The casting at the end of each arm of a folding spraying drone has a clamp on its underside. It needs a shield against stones, stubble and knocks while the arm is handled.

Datum: the rotor's axis, x outward along the arm. The casting offers four round posts, 7.5 mm across, with their ends level and threaded M3. They stand at x −22 and x 14, y ±14. The casting's barrel is 47 mm wide, and the shield should stay within that width. Along the arm, keep between x −42 and x 44. There is no steady load, only light blows. Spray falls on it and it is hosed down. Every drone has four arms, so the yearly number is 6,000.

With no steady load, the shield only has to cover the middle of the clamp and be cheap to replace. I make it a flat plate of 2 mm aluminium 5052-H32, which dents rather than cracks.

At 6,000 a year a compound die pays: it pierces the holes and blanks the outline in one stroke, so holes and edge always agree. The plate is 52 x 42 mm, which leaves 2.5 mm of the barrel's width free on each side. Its edges lie 8 mm from the screws lengthwise and 7 mm sideways, so the posts are fully covered. The corners have a 5 mm radius, kind to hands and hoses. Four 3.4 mm holes give the M3 screws a little play. Tumbling takes off the burr, and anodising protects the metal from spray.

The model, in CadQuery:

```python
"""Guard plate."""

import cadquery as cq

GUARD_SCREWS, GUARD_T = [(x, y) for x in (-22, 14) for y in (-14, 14)], 2


def oblong(x0, x1, y0, y1, radius):
    """The sketch of a rectangle between two corners, with rounded corners."""
    return (
        cq.Sketch()
        .push([((x0 + x1) / 2, (y0 + y1) / 2)])
        .rect(x1 - x0, y1 - y0)
        .reset()
        .vertices()
        .fillet(radius)
    )


GUARD_PLAN = oblong(GUARD_SCREWS[0][0] - 8, GUARD_SCREWS[-1][0] + 8, -21, 21, 5)

plate = (
    cq.Workplane("XY")
    .placeSketch(GUARD_PLAN)
    .extrude(GUARD_T)
    .cut(cq.Workplane("XY").pushPoints(GUARD_SCREWS).circle(1.7).extrude(GUARD_T))
)

result = plate
```
